- Last-resort stop for a robot's turning base. A dog on the rotating part strikes it from either side and tips it until it rests in its socket.
- Datum: pivot axis, horizontal; heights upward from it.
- Pivot: 32 mm pin right through.
- Socket: 66 between its front and back faces. From height 44 up to the mouth at 98, each flank leans out 12° on a line that passes 32 from the pivot axis. Floor 48 below the pivot.
- Rubber sleeve, 44 bore and about 37 long, on the top end where the dog hits, centred near 269. The rotating part's roof passes at 297.
- Drive at full torque: 34.5 kN on the sleeve, no lasting bend allowed.
- Runaway: absorb 4.8 kJ once, then be replaced.
- Floor level, dust and splashes. 400 a year plus spares.

The lever must be springy at 34 kN and soft at something more, so I want a ductile steel that bends a long way before it breaks. Peeled S355 bar does that cheaply.

The flanks sit 32 mm from the pivot, so a 64 mm round bar lies flat on either one. At the socket's mouth the drive's push makes 34.5 kN × 0.171 m = 5.9 kNm. The stress is 5.9 × 10⁶ / 25,700 = 229 MPa, below yield. In a runaway the full section yields at about 64³ / 6 × 335 MPa = 14.6 kNm. Over 19° that takes 4.8 kJ. With the 325 MPa that the standard guarantees at this thickness, it needs about 0.6° more.

Above the mouth the bending moment falls, so the bar tapers from 64 to 46 mm, and it still yields first at the mouth. The top is turned to 44 mm for the sleeve and ends at 290 mm, under the roof. The cross hole is 32.5 mm, so the lever tips freely.

The model, in CadQuery:

```python
"""Stop lever. The turntable's dog tips it against its socket, 1.5 degrees past each end of the range. It springs back from the drive's peak, 5.9 kN m at the socket's mouth.
In a crash it bends there at 14.6 kN m, takes the arm's 4.8 kJ in 19 degrees, with 100 kN on the dog, and is then replaced."""

import cadquery as cq

NOTCH_FLOOR = 146
LEVER_D, LEVER_NECK, LEVER_TOP = 64, 46, 338
LEVER_LEVEL = 48
LEVER_FOOT = 32
STOP_PIN_D = 32
STOP_BOSS = 44
STOP_LONG = 42

CAP_LEVEL = LEVER_TOP - LEVER_LEVEL - STOP_LONG
STOP_LEVER = [(0, -LEVER_FOOT), (LEVER_D / 2, -LEVER_FOOT), (LEVER_D / 2, NOTCH_FLOOR - LEVER_LEVEL + 12), (LEVER_NECK / 2, CAP_LEVEL),
              (STOP_BOSS / 2, CAP_LEVEL + 2), (STOP_BOSS / 2, CAP_LEVEL + STOP_LONG), (0, CAP_LEVEL + STOP_LONG)]

blank = (
    cq.Workplane("XZ")
    .polyline(STOP_LEVER)
    .close()
    .revolve(360, (0, 0, 0), (0, 1, 0))
    .faces("<Z or >Z")
    .edges()
    .chamfer(2)
)
LEVER_HOLE = cq.Workplane("YZ").circle((STOP_PIN_D + 0.5) / 2).extrude(LEVER_D, both=True)

result = blank.cut(LEVER_HOLE)
```
